A sprung drive plate swings up and down over a steel chassis floor, on a hinge 30 mm above the floor and 320 mm from the line of its two springs, and needs a fixed point at each spring. Each point has two jobs. It anchors an M12 stud, engaged 22 mm, which stands upright through a slot in the plate and holds the spring's upper end; the spring pulls it up with as much as 1.4 kN. It also stops the plate after a drop of 20 mm, when about 1.1 kN rests on it. In its normal position the plate's underside is 304 mm above the chassis floor, and the slot is 23 wide and 52 long. With two to a vehicle, that makes 200 a year.

Stud anchor and stop lie on one axis, so a plain round post does both. It is sawn from 30 mm S355 bar, tapped at one end and welded to the floor at the other.

The length follows from the drop: 304 − 20 = 284 mm. The diameter follows from the slot. A 30 mm post overlaps a 23 mm slot by 3.5 on each side, so it offers the plate two segments about 19 long. The plate lands tilted by about 3.6°, and touches only their tips, on the side away from the hinge. At the 355 MPa where S355 yields, 1.1 kN needs 3.1 mm²; the tips give that once they have bedded in by about 0.1 mm, which does a stop no harm. A 25 mm post would leave lips of only 1 mm.

The M12 thread is 26 deep, 4 more than the stud needs, so the stud never bottoms. The pull of 1.4 kN gives only about 2 MPa in the solid bar.

CAD program (build123d, mm):

```python
"""Spring post."""

from functools import cache
from build123d import *

G38 = 16.66  # pipe thread G3/8, ISO 228
PITCH = {3: 0.5, 4: 0.7, 5: 0.8, 6: 1, 8: 1.25, 10: 1.5, 12: 1.75, 16: 2, G38: 1.337, 18: 1, 20: 1.5, 22: 1.5, 50: 1.5}
CENTRE = [(0, 0)]
GROUND = 32
FLOOR_T = 8
DECK = GROUND + FLOOR_T
GEAR_Z = 290
GEAR_T = 25
GEAR_TOP = GEAR_Z + GEAR_T
SLEW_H = 32
RECESS = 3
MOUNT_Z = GEAR_TOP + SLEW_H - RECESS
POST_D = 30
DROOP = 20
POST_TOP, POST_THREAD = MOUNT_Z - DROOP, 26
CUT = Mode.SUBTRACT


def boss(d, z0, z1, at=CENTRE, mode=Mode.ADD, plane=Plane.XY):
    with Locations(*[plane.location * Pos(x, y, (z0 + z1) / 2) for x, y in at]):
        Cylinder(d / 2, abs(z1 - z0), mode=mode)


def blind_threads(d, depth, plane, at=CENTRE):
    """Tapped holes under the plane, drilled three pitches deeper."""
    boss(d, -depth, 0, at, CUT, plane)
    boss(d - PITCH[d], -depth - 3 * PITCH[d], 0, at, CUT, plane)


@cache
def make_spring_post():
    with BuildPart() as post:
        boss(POST_D, 0, POST_TOP - DECK)
        blind_threads(12, POST_THREAD, Plane.XY.offset(POST_TOP - DECK))
    return post.part


result = make_spring_post()
```
